Inside a 40.5 kV vacuum interrupter, the joint between ceramic tube and end cap has thin metal edges. A metal screen has to cover them from the contacts, against metal vapour and the field of a 185 kV impulse. One design should serve both ends. Heights count from the cap's inner face.

- Cap: stainless steel, 120 mm inside, with a 41 mm hole.
- Through the hole: a stem of 40.9 mm at one end, a guide sleeve of up to 40.8 mm at the other.
- Ceramic: 116 mm bore, starting at height 21.
- Central vapour shield: 106 mm outside, its rim at height 72.
- On the screen's base: at one end a stainless bellows, 56 mm outside and 42 mm inside; at the other a getter ring, 80 mm outside.
- Moving bellows shield: 75 mm outside, coming down to height 35.

All is joined in a vacuum furnace and stays at 0.0001 Pa. We use 4,800 a year.

The screen has to reach past the ceramic's end without coming near the ceramic or the central shield. A cup 103 mm outside and 31 mm high does that. Its rim stands 10 mm beyond the joint, 41 mm short of the central shield, and its wall keeps 6.5 mm from the ceramic.

The rim is rolled inward on a 2.5 mm radius, so no cut edge stands in the field. Rolled outward it would come within 1.5 mm of the ceramic. Inward it still leaves 91 mm clear, 8 mm all round the moving shield.

The base has a 41 mm hole like the cap's, which suits stem and sleeve alike, and it is flat where bellows or getter sits. That makes both ends the same part.

It is spun from 1 mm 304L. The cup is plainly round, and spinning can roll its rim too. Stainless steel shrinks with the cap and bellows it is brazed to.

CAD program (OpenSCAD, mm):

```openscad
// End shield.

$fn = 240;

NECK_D = 41;
SHIELD_T = 1;
SHIELD_R = 51;    // middle of the wall
RIM_Z = 28;       // where the wall runs into the curl
BEND_R = 4;       // inside radius of the fold
CURL_R = 2.5;
CURL_TURN = 200;
ARC_STEP = 5;     // degrees per facet in the section

function pol(centre, radius, angle) =
    centre + radius * [cos(angle), sin(angle)];

function arc(centre, radius, from, to) =
    let (n = ceil(abs(to - from) / ARC_STEP))
    [for (i = [0 : n]) pol(centre, radius, from + (to - from) * i / n)];

// The section of the sheet: floor, fold, wall and the rim rolled in,
// so that no cut edge stands in the field.
module section() {
    bend = [SHIELD_R - SHIELD_T / 2 - BEND_R, SHIELD_T + BEND_R];
    curl = [SHIELD_R - CURL_R, RIM_Z];
    polygon(concat(
        [[NECK_D / 2, 0]],
        arc(bend, BEND_R + SHIELD_T, -90, 0),
        arc(curl, CURL_R + SHIELD_T / 2, 0, CURL_TURN),
        arc(curl, CURL_R - SHIELD_T / 2, CURL_TURN, 0),
        arc(bend, BEND_R, 0, -90),
        [[NECK_D / 2, SHIELD_T]]
    ));
}

rotate_extrude() section();
```
